Tools slide about and scratch the paint when a drawer is opened, so the widest drawer of a tool cabinet needs a loose mat.

- The drawer's floor is flat steel, 1,015.2 mm wide and 424.7 mm deep between the walls. Its bends have an inside radius of 1.2 mm.
- The side rims are folded inward and leave 1,010.3 mm at the top, through which the mat must go.
- It has to lie flat without fixing, and come out for cleaning.
- It should take little of the drawer's height.
- Up to 45 kg of hand tools rest on it, some of them oily.
- 3,000 a year.

A mat that lies loose must be soft enough to grip and to bend past the rims. I use 2 mm foam sheet, which costs the drawer hardly any height. It is closed-cell nitrile/PVC foam, as an open-cell one would soak up the tools' oil; this one resists oil and wipes clean.

The size is 1,012 by 421 mm. That leaves about 1.6 mm at each side and 1.9 mm at front and back, more than the 1.2 mm bend radius, so the edges do not climb the bends and curl. It is 1.7 mm wider than the gap between the rims. The foam flexes through.

The corners are rounded to 5 mm, which keeps them out of the tray's corners and gives the cutting rule an easy bend. The outline is cut from the roll in one stroke with a steel-rule die. Such a die is cheap enough for 3,000 a year, and the mat needs no other operation.

The part in FreeCAD (millimetres):

```python
"""Wide liner."""

import FreeCAD as App
import Part
from FreeCAD import Vector

BODY_T = 1.21
WIDTH = 1120
POST = 38
MULLION = 28
MULLION_X = 114
OPENING_X = WIDTH / 2 - POST
BANKS = {"Wide": (-OPENING_X, OPENING_X),
         "Left": (-OPENING_X, MULLION_X - MULLION / 2 + BODY_T),
         "Right": (MULLION_X + MULLION / 2 - BODY_T, OPENING_X)}
TRAY_D = 430
LINER_T = 2
SIDE_SPACE = 13.2


def span(bank):
    return BANKS[bank][1] - BANKS[bank][0]


bank = "Wide"

width = round(span(bank) - 2 * SIDE_SPACE - 6)
depth = TRAY_D - 9
liner = Part.makeBox(width, depth, LINER_T, Vector(-width / 2, -depth / 2, 0))
corners = [e for e in liner.Edges if abs(e.tangentAt(e.FirstParameter).z) > 0.99]
result = liner.makeFillet(5, corners)

Part.show(result)
```
